Behind the nut of a banjo, a 12 mm wide slot in the maple peghead gives a key access to the neck's adjuster. This part hides the slot and comes off with a small screwdriver when the neck needs setting.

Measured along the peghead's face from the back of the nut, the slot runs out at 31 mm. Two tuner washers, 15.5 mm across, sit 31 mm along and 21 mm either side of the centreline. The strings pass about 5 mm above the face. It carries no load, but it is in plain view and gets touched at every string change. One per instrument makes 40 a year.

A flat plate is enough, so it is laser cut from 1 mm stainless 304 and tumbled. It needs no plating and no bending.

It is 26 mm wide, which covers the 12 mm slot and leaves 7 mm each side for screws. It starts 0.3 mm behind the nut and is 35.5 mm long, so it ends nearly 5 mm past the slot. The far corners are rounded 12 mm. That keeps it about 1.5 mm from the tuner washers.

Three 2 mm holes take 1.7 mm tapping screws. Two sit 9.5 mm either side of the centre, near the nut, and the third is on the centreline at 32.5 mm, just beyond the slot where the wood is whole again. With 1.4 mm screw heads on a 1 mm plate the total is 2.4 mm, about half the room under the strings.

The part in OpenSCAD (millimetres):

```openscad
// Truss cover.

$fn = 96;

eps = 0.01;

PLATE_T = 1;
PLATE_HOLE = 2;
COVER_W = 26;
COVER_L = 35.5;
COVER_ROUND = 12;
COVER_Y = 0.3;
COVER_SCREWS = [for (side = [-1, 1]) [side * 9.5, 4], [0, 32.5]];

module cover_outline() {
    hull()
        for (side = [-1, 1]) {
            translate([side * (COVER_W / 2 - COVER_ROUND), COVER_L - COVER_ROUND])
                circle(r = COVER_ROUND);
            translate([side * (COVER_W / 2 - PLATE_T), PLATE_T])
                circle(r = PLATE_T);
        }
}

module cover() {
    difference() {
        translate([0, COVER_Y, 0])
            linear_extrude(height = PLATE_T)
                cover_outline();

        for (p = COVER_SCREWS)
            translate([p[0], p[1], -eps])
                cylinder(d = PLATE_HOLE, h = PLATE_T + 2 * eps);
    }
}

cover();
```
